The wheel motor of a grinding machine sticks out through an opening in the rear wall and travels sideways with its slide. Toward one end of the opening the gap beside the motor closes from 325 to 55 mm, enough to crush an arm. Close that gap with a guard that travels along.

- Sideways, measure from the motor's axis; rearward, from the back of the upright sheet that travels with the slide.
- The motor is 180 mm square and passes through this sheet.
- The wall's inner face lies 221 mm back.
- The opening's end moves between 145 and 415 mm from the axis.
- A second travelling sheet stands square to the first, its inner face 418 mm from the axis.
- A hand may push on the guard with 100 N.
- Oil mist inside; 60 machines a year.

The guard must fill the space between motor and opening at every position, so it reaches from the side sheet, 418 mm out, to 6 mm beside the motor. That makes a panel 322 mm wide, and the opening's end never gets past it. It runs 4 mm inside the wall: close enough to keep an arm out, without rubbing.

At the motor it is folded through 90° and runs 217 mm forward to the upright sheet. This leg holds the panel's free edge and shuts the side of the pocket. The shutter is welded to both travelling sheets. Its height of 220 mm covers the motor's 180 mm square with 20 mm to spare above and below.

One bend in 2 mm DC01, cut by laser and painted, is enough. A push of 100 N in the middle gives (100 × 322 / 4) / (220 × 2² / 6) = 55 MPa. At 60 a year, no press tool would pay.

CAD program (build123d, mm):

```python
"""Motor shutter.

x runs rearward from the wheel's centre: the back of the upright sheet, the splash plate, lies at x = 532.
y runs sideways and z up from the motor's axis; the guard lies on the -y side.
"""

from types import SimpleNamespace as Sizes
from build123d import *

SHEET, PLATE = 2, 3  # covers; tanks and floors. Bends have an inside radius of one thickness
CENTRE_Z = 1205  # height of the swivel's and the wheel's axes
SWIVEL_X = 505
Y_RANGE = (0, 100)
WHEEL_X = SWIVEL_X + Y_RANGE[1] / 2
SERVO_180 = Sizes(square=180, bolts=200, hole=13.5, spigot=114.3, spigot_h=3.2, flange=18, shaft=42, shaft_l=113, length=290, encoder=90, plugs=(("M23 8", 145, 117), ("M17 8", 245, 117)), torque=47.75, peak=143.2)
SPLASH_X = 530
SPLASH_Y = (-420, 600)
SPLASH_TOP = 300
HOUSE_X = (35, 1310)
REAR_GAP_Z = (950, 1480)
LINTEL = (30, 60, 3)
CHEEK_GAP = 4
SHUTTER_H = 220
CHAIN_SHELF = Sizes(x=719, lip=25)  # from the wheel's centre
WAYS = {"+x": (1, 0, 0), "-x": (-1, 0, 0), "+y": (0, 1, 0), "-y": (0, -1, 0), "+z": (0, 0, 1), "-z": (0, 0, -1)}


def about(centre, width):
    return (centre - width / 2, centre + width / 2)


def onward(start, length):
    return tuple(sorted((start, start + length)))


LINTEL_Z = onward(REAR_GAP_Z[1], LINTEL[1])
ADD = Mode.ADD


def cross_plane(axis, at):
    """The sketch plane across an axis. Its coordinates are (y, z), (x, z) or (x, y)."""
    return {"x": Plane.YZ.offset(at), "y": Plane.XZ.offset(-at), "z": Plane.XY.offset(at)}[axis]


def push(sketch, axis, span, mode=ADD):
    extrude(sketch.sketch, span[1] - span[0], dir=WAYS["+" + axis], mode=mode)


def folded(axis, span, line, t=SHEET, radius=None):
    """Bent sheet of one section: line runs through the sharp corners of one face, and the sheet lies on its left."""
    radius, corners = radius or t, [Vector(p) for p in line]
    ways = [(b - a).normalized() for a, b in zip(corners, corners[1:])]
    lefts = [Vector(-w.Y, w.X) for w in ways]
    others = [p + (a + b) * (t / (1 + a.dot(b))) for p, a, b in zip(corners, [lefts[0], *lefts], [*lefts, lefts[-1]])]
    with BuildSketch(cross_plane(axis, span[0])) as sketch:
        Polygon(*corners, *others[::-1], align=None)
        for k in range(1, len(line) - 1):
            inner, outer = (others[k], corners[k]) if ways[k - 1].cross(ways[k]).Z > 0 else (corners[k], others[k])
            fillet(sketch.vertices().sort_by_distance(inner)[0], radius)
            fillet(sketch.vertices().sort_by_distance(outer)[0], radius + t)
    push(sketch, axis, span)


def cheek_outline(floor):
    """The room between the splash plate and the rear wall, under the lintel."""
    near, far, under = SPLASH_X + SHEET, HOUSE_X[1] - SHEET - CHEEK_GAP - WHEEL_X, LINTEL_Z[0] - CHEEK_GAP - CENTRE_Z
    top, lip = SPLASH_TOP - SHEET, CHAIN_SHELF.x
    return [(near + PLATE, floor), (far, floor), (far, under), (lip, under), (lip, top), (near + PLATE, top), (near, top - PLATE), (near, floor + PLATE)]


far, side = cheek_outline(0)[1][0], -SERVO_180.square / 2 - 6
with BuildPart() as shutter:
    folded("z", about(0, SHUTTER_H), [(far, SPLASH_Y[0] + SHEET), (far, side), (SPLASH_X + SHEET, side)])

result = shutter.part
```
